This shell closes the underside of a spray drone's nose and carries two sensors. x runs forward from the frame's front face, z up from the underside of the electronics tray.

- Tray: 180 mm wide to x = 78, narrowing to 116 at x = 144, with a 180 mm wide upright wall at its rear. It has 4 mm screw holes at x = 24, y = ±80 and x = 130, y = ±52.
- Tray arms with M3 threads reach the flanks at x = 62, y = ±150, z = -8.
- Upper shell: meets this one at z = 65 up to x = 13, falling to z = 30 at x = 258. Its posts take 2.9 mm tapping screws at x = 63, y = ±158, z = 47.
- Camera: three lenses, 28 mm apart, the middle one at y = -3.5, on a line at x = 188, z = -20, looking forward and 14° down, behind a stuck-on window 116 x 80 mm.
- Height radar: 38 x 54 mm, 16 mm high, looking straight down at x = 148.
- Sun, spray and hosing.
- 20,000 a year.

The nose carries only light sensors, so weather and radar decide the material. ASA stands sunlight and lets the radar's beam through. The shell is injection-moulded with a 2.2 mm wall, and its sides flare upward so that it drops out of the mould.

Four posts rise from the floor to the tray and take tapping screws from above, so no fastener shows underneath. They have 2.8 mm holes at the top and are cored from below, which keeps thick plastic, and sink marks, out of the skin. Two more screws in each flank, one to the tray's arm and one to the upper shell's post, hold the tall sides in.

The front is a flat face tilted 14° down, with three 16 mm lens holes; the window sticks over them. Under the radar, at the bottom of the chin, a 34 x 50 mm panel is thinned to 1.6 mm to weaken the beam less.

The rear edge is cut away round the tray's upright wall.

Hosing gets in at the seam and the rear cut-away, and without a drain it could stand 64 mm deep in the chin, round the radar and the camera. So the chin's floor has two 5 mm holes beside the radar, at x = 150, y = ±38; they lie along the mould's opening, so plain pins form them.

The part in CadQuery (millimetres):

```python
"""Lower nose, in the aircraft's coordinates: the frame's front face is at x = 222, the tray's underside at z = TRAY_Z, 661.8."""

from math import atan2, radians, tan
import cadquery as cq

ARM_Z = 678
SIDES = (-1, 1)
PILLAR_L = 105
TRAY_T = 3
TRAY_POSTS = [(246, 80), (246, -80), (352, 52), (352, -52)]
DECK_Z = 772
NOSE_R, SHELL_WALL = 8, 2.2
NOSE_SEAM = [(100, 727), (235, 727), (480, 692)]
NOSE_LOWER = [(417, 52, 701), (270, 160, 722), (238.5, 112, 726.5), (392, 45, 601), (398.25, 63, 626), (340, 60, 601), (268, 148, 642), (241, 108, 642)]
TRAY_Z = DECK_Z - SHELL_WALL - PILLAR_L - TRAY_T
Y = cq.Vector(0, 1, 0)
Z = cq.Vector(0, 0, 1)


def peg(at, way, length, d, draft=0):
    at, tip = cq.Vector(at), d / 2 - length * tan(radians(draft))
    if draft:
        return cq.Solid.makeCone(d / 2, tip, length, at, way)
    return cq.Solid.makeCylinder(d / 2, length, at, way)


def pegs(places, way, length, d, draft=0):
    return cq.Compound.makeCompound([peg(at, way, length, d, draft) for at in places])


def facet(corners, normal):
    """The flat convex face with these corners, given in any order."""
    plane = cq.Plane(sum(corners, cq.Vector()) * (1 / len(corners)), normal=normal)

    def angle(corner):
        local = plane.toLocalCoords(corner)
        return atan2(local.y, local.x)

    return cq.Face.makeFromWires(cq.Wire.makePolygon(sorted(corners, key=angle), close=True))


def hull(centres, r):
    """The faceted block with rounded edges that fits tightly round balls of radius r."""
    points = [cq.Vector(x, side * y, z) for x, y, z in centres for side in SIDES]
    facets = {}
    for a in points:
        for b in points:
            for c in points:
                normal = (b - a).cross(c - a)
                # a plane with no point outside it carries a facet
                if normal.Length > 1 and all((p - a).dot(normal) < 1e-6 for p in points):
                    flat = tuple(i for i, p in enumerate(points) if (p - a).dot(normal) > -1e-6)
                    if flat not in facets:
                        facets[flat] = facet([points[i] for i in flat], normal)
    block = cq.Solid.makeSolid(cq.Shell.makeShell(list(facets.values())))
    shells = cq.Workplane(obj=block).shell(r).shells().vals()
    return cq.Workplane(obj=cq.Solid.makeSolid(max(shells, key=lambda s: s.Area())))


def nose_side(way):
    """All that lies above (1) or below (-1) the nose's seam."""
    end = ARM_Z + way * 200
    outline = NOSE_SEAM + [(NOSE_SEAM[-1][0], end), (NOSE_SEAM[0][0], end)]
    return cq.Workplane("XZ").polyline(outline).close().extrude(260, both=True)


def flank(side, share):
    """On the lower nose's flank, that share of the way down its rear edge: the place and the way out."""
    tip, top, low = [cq.Vector(x, side * y, z) for x, y, z in (NOSE_LOWER[4], NOSE_LOWER[1], NOSE_LOWER[6])]
    out = (tip - top).cross(low - top).normalized() * side
    return top + (low - top) * share + (tip - top).normalized() * 16 + out * NOSE_R, out


SEAM_SCREWS, FLANK_SCREWS = [[flank(side, share) for side in SIDES] for share in (0.05, 0.74)]


def nose_notch():
    return (
        cq.Workplane("YZ", origin=(220, 0, 0))
        .polyline([(-94, TRAY_Z - 3), (94, TRAY_Z - 3), (100, 740), (-100, 740)])
        .close()
        .extrude(20)
        .edges("|X")
        .edges("<Z")
        .fillet(6)
    )


_tip, _chin = cq.Vector(NOSE_LOWER[0]), cq.Vector(NOSE_LOWER[3])
WINDOW_WAY = Y.cross(_tip - _chin).normalized()
WINDOW_AT = cq.Plane((_tip + _chin) * 0.5 - Y * _tip.y + WINDOW_WAY * NOSE_R, xDir=Y, normal=WINDOW_WAY)
LENSES = [(-28, -8), (0, -8), (28, -8)]
CHIN = (370, 0, NOSE_LOWER[3][2] - NOSE_R)  # the height radar looks down through a panel here
DRAINS = [(CHIN[0] + 2, side * 38, CHIN[2]) for side in SIDES]  # beside the radar, in the lowest part of the floor
moulded = False

posts = pegs([(x, y, TRAY_Z) for x, y in TRAY_POSTS], -Z, 70, 8.5, -1.2)
radar_panel = (
    cq.Workplane("XY", origin=CHIN)
    .sketch()
    .rect(34, 50)
    .vertices()
    .fillet(6)
    .finalize()
    .extrude(0.6, taper=30)
)

part = (
    hull(NOSE_LOWER, NOSE_R)
    .cut(hull(NOSE_LOWER, NOSE_R - SHELL_WALL).cut(posts))
    .cut(nose_side(1))
    .cut(nose_notch())
    .cut(radar_panel)
    .cut(pegs([(x, y, TRAY_Z) for x, y in TRAY_POSTS], -Z, 12, 2.8, 0.6))
    .cut(pegs([(x, y, TRAY_Z - 14) for x, y in TRAY_POSTS], -Z, 70, 5, -1.2))
    .cut(pegs(DRAINS, Z, 3, 5))
)
if not moulded:
    part = part.cut(cq.Workplane(WINDOW_AT).pushPoints(LENSES).circle(16 / 2).extrude(-4))
    for at, out in SEAM_SCREWS + FLANK_SCREWS:
        part = part.cut(peg(at, -out, 3, 3.2))

result = part
```
